Please design the back shell of a small keypad that sits in a robot's torch holder. Origin: middle of the keypad's front face, y along its length, z toward the user.

A front cover, 44 × 78 mm with 4 mm corners, ends at z −2.4. Its four M2.5 screws come through at x ±17.5, y ±35. The holder's pocket is 44.6 × 78.6 mm and its floor lies at z −15, with 10 × 3 mm magnets flush in it at y ±16; ours must meet them.

The circuit board's underside is at z −8.4. It is 40 mm wide from y −31 to 22, with a tongue from x −10 to 13.5 up to y 37. Finger pressure needs support near (±6.5, −7). A plug hangs 4.2 mm below the board at (−5.5, 28), and thin wires loop beneath.

Keys take a few newtons. Welding-shop dust. 200 a year.

Thin walls, bosses and pockets from both sides, at 200 a year, point to powder-printed PA12: no mould, no supports to remove, and tough enough for daily handling.

The shell is 44 × 78 mm outside, with 0.3 mm of play all round in the pocket. Walls and floor are 1.7 mm. A ledge 1.5 mm wide carries the board's long edges at z = −8.4, and two 4 mm posts hold up its middle against finger pressure. Below the board 4.9 mm stays free, but only 2.6 mm over the magnets' bosses. That is enough for the 4.2 mm plug, which hangs beside a boss and not over it, and for the wires.

Two magnets go into 10.2 mm pockets from the back, 3 mm deep and so flush. That is more than the floor's thickness, so bosses rise inside and leave a 1 mm roof over each.

The corners thicken into blocks for the screws. Each has a 3.5 mm hole, 4 mm deep, for a threaded insert, and a narrower hole below for the screw's tip.

CAD program (CadQuery, mm):

```python
"""Keypad tray."""

import cadquery as cq

BOARD_THICK = 1.6
PAD_WIDTH, PAD_LENGTH, PAD_DEPTH, PAD_R, PAD_WALL, BEZEL = 44, 78, 15, 4, 1.7, 2.4
PAD_SCREW_X = 17.5
PAD_SCREW_Y = 35
PAD_BOSS = 3.6
MAT_Z = -6.8
PEGS = [(-6.5, -7), (6.5, -7)]
PAD_MAGNET_Y, PAD_MAGNET_D, PAD_MAGNET_THICK = 16, 10, 3
PAD_HOLES = [(i * PAD_SCREW_X, k * PAD_SCREW_Y) for i in (-1, 1) for k in (-1, 1)]


def level(z):
    return cq.Workplane("XY", origin=(0, 0, z))


floor, ledge = PAD_WALL - PAD_DEPTH, MAT_Z - BOARD_THICK
inner = (PAD_WIDTH - 2 * PAD_WALL, PAD_LENGTH - 2 * PAD_WALL)
magnets = [(0, k * PAD_MAGNET_Y) for k in (-1, 1)]

part = (
    level(-PAD_DEPTH)
    .rect(PAD_WIDTH, PAD_LENGTH)
    .extrude(PAD_DEPTH - BEZEL)
    .edges("|Z")
    .fillet(PAD_R)
    .faces("<Z")
    .edges()
    .chamfer(0.8)
)

boss = (
    cq.Sketch()
    .rect(2 * (PAD_BOSS + 0.1 * PAD_SCREW_X), 2 * (PAD_BOSS + 0.05 * PAD_SCREW_Y))
    .vertices()
    .fillet(1.5)
)
for z, inset in ((ledge, 0), (floor, 1.5)):  # the board lies on the ledge
    bosses = (
        level(z)
        .pushPoints([(x * 1.1, y * 1.05) for x, y in PAD_HOLES])
        .placeSketch(boss)
        .extrude(-BEZEL - z)
    )
    pocket = (
        level(z)
        .rect(inner[0] - 2 * inset, inner[1] - 2 * inset)
        .extrude(-BEZEL - z)
        .cut(bosses)
    )
    part = part.cut(pocket)

part = part.union(level(floor).pushPoints(PEGS).circle(2).extrude(ledge - floor))
part = part.union(
    level(floor)
    .pushPoints(magnets)
    .circle(PAD_MAGNET_D / 2 + 1.6)
    .extrude(PAD_MAGNET_THICK + 1 - PAD_WALL)
)
part = part.cut(
    level(-PAD_DEPTH)
    .pushPoints(magnets)
    .circle((PAD_MAGNET_D + 0.2) / 2)
    .extrude(PAD_MAGNET_THICK)
)
part = part.cut(level(-BEZEL).pushPoints(PAD_HOLES).circle(1.75).extrude(-4))
part = part.cut(level(-BEZEL).pushPoints(PAD_HOLES).circle(1.45).extrude(-6.5))

result = part
```
